The fixed stem leads 630 A, and 6.3 kA for 4 s, from a busbar to the fixed contact of a vacuum switch, and carries the switch. With the busbar face as datum, the bar has a 13.5 mm hole for an M12 bolt. A steel cap is brazed to the stem 12.2 mm from the datum, inside a 56.5 mm wide well; cap, stiffening ring and end shield have 24 mm holes down to 21 mm, and the stem centres them. The contact's seat is 18 mm across and 1.5 mm deep, with its floor at 66.5 mm. A side pull of 60 N at the far end, 178 mm away, bends the cap joint. The stem's resistance should stay under 10 µΩ. It works partly in air and partly in vacuum, after brazing near 820 °C; 20,000 a year.

Low resistance and a clean vacuum call for oxygen-free copper. The head is cold forged on a slug of rod, then everything is turned, which wastes far less copper than cutting the stem from 38 mm bar.

The head is 37.5 mm across and 12.2 mm thick. It gives the busbar about 890 mm² and the cap a broad shoulder to braze on. The M12 thread is 18 mm deep, with its core drilled to 24 mm.

A 23.9 mm shank runs to 25 mm, fits the three 24 mm holes and leaves 336 mm² round the thread. At the neck's diameter only 139 mm² would be left there. A 4 mm taper leads to the 17.9 mm neck, 252 mm², which carries 2.5 A/mm². Over 66.5 mm that is at most 4.6 µΩ at 20 °C. Brazing anneals the copper, so the bolt is limited to 25 N m.

The model, in CadQuery:

```python
"""Fixed stem. z = 0 is the terminal's face."""

from math import radians, tan
import cadquery as cq

LENGTH = 178
BRAZE_PLAY = 0.1  # on the diameter of a brazed seat
EDGE = 0.5
RIB_PITCH, RIB_MARGIN = 6.5, 5.5
LOWER_RIBS, UPPER_RIBS = 10, 7  # with a plain band, one rib wide, between them
ENVELOPE_L = (LOWER_RIBS + UPPER_RIBS) * RIB_PITCH + 2 * RIB_MARGIN
FIXED_CAP_H = 7
WELL_DEPTH = 6
COPPER_T = 0.8
TERMINAL_D = 37.5
CAP_HOLE, SHANK_END, SHANK_TAPER = 24, 25, 4  # the fixed stem stays thick round its tapped hole
SHANK_D = CAP_HOLE - BRAZE_PLAY
SOCKET_D, SOCKET_DEPTH = 18, 1.5  # seats of the stems' necks
NECK_D = SOCKET_D - BRAZE_PLAY
THREAD_D = 12
THREAD_MOUTH = 14
THREAD_L, CORE_D, CORE_L, DRILL_POINT = 18, 10.2, 24, 140
CONTACT_H = 6
ENVELOPE_Z = 42.5
ENVELOPE_TOP = ENVELOPE_Z + ENVELOPE_L
FIXED_CAP_Z = ENVELOPE_TOP + COPPER_T
WELL_Z = FIXED_CAP_Z + FIXED_CAP_H - WELL_DEPTH
CONTACT_Z = 107  # where the contacts meet
TERMINAL_H = LENGTH - WELL_Z
FIXED_STEM_L = LENGTH - CONTACT_Z - CONTACT_H + SOCKET_DEPTH


def tapped_hole(mouth, d=THREAD_D, length=THREAD_L, core=CORE_D, core_l=CORE_L):
    """A countersunk, blind tapped hole: the stems' M12, unless other sizes are given."""
    point = core / 2 / tan(radians(DRILL_POINT / 2))
    return (
        cq.Workplane("XZ")
        .polyline([
            (0, 0),
            (mouth / 2, 0),
            (d / 2, (mouth - d) / 2),
            (d / 2, length),
            (core / 2, length),
            (core / 2, core_l),
            (0, core_l + point),
        ])
        .close()
        .revolve(360, (0, 0), (0, 1))
    )


hole = tapped_hole(THREAD_MOUTH)
stem = (
    cq.Workplane("XZ")
    .polyline([
        (0, 0),
        (TERMINAL_D / 2 - EDGE, 0),
        (TERMINAL_D / 2, EDGE),
        (TERMINAL_D / 2, TERMINAL_H - EDGE),
        (TERMINAL_D / 2 - EDGE, TERMINAL_H),
        (SHANK_D / 2, TERMINAL_H),
        (SHANK_D / 2, SHANK_END),
        (NECK_D / 2, SHANK_END + SHANK_TAPER),
        (NECK_D / 2, FIXED_STEM_L - EDGE),
        (NECK_D / 2 - EDGE, FIXED_STEM_L),
        (0, FIXED_STEM_L),
    ])
    .close()
    .revolve(360, (0, 0), (0, 1))
    .cut(hole)
)

result = stem
```
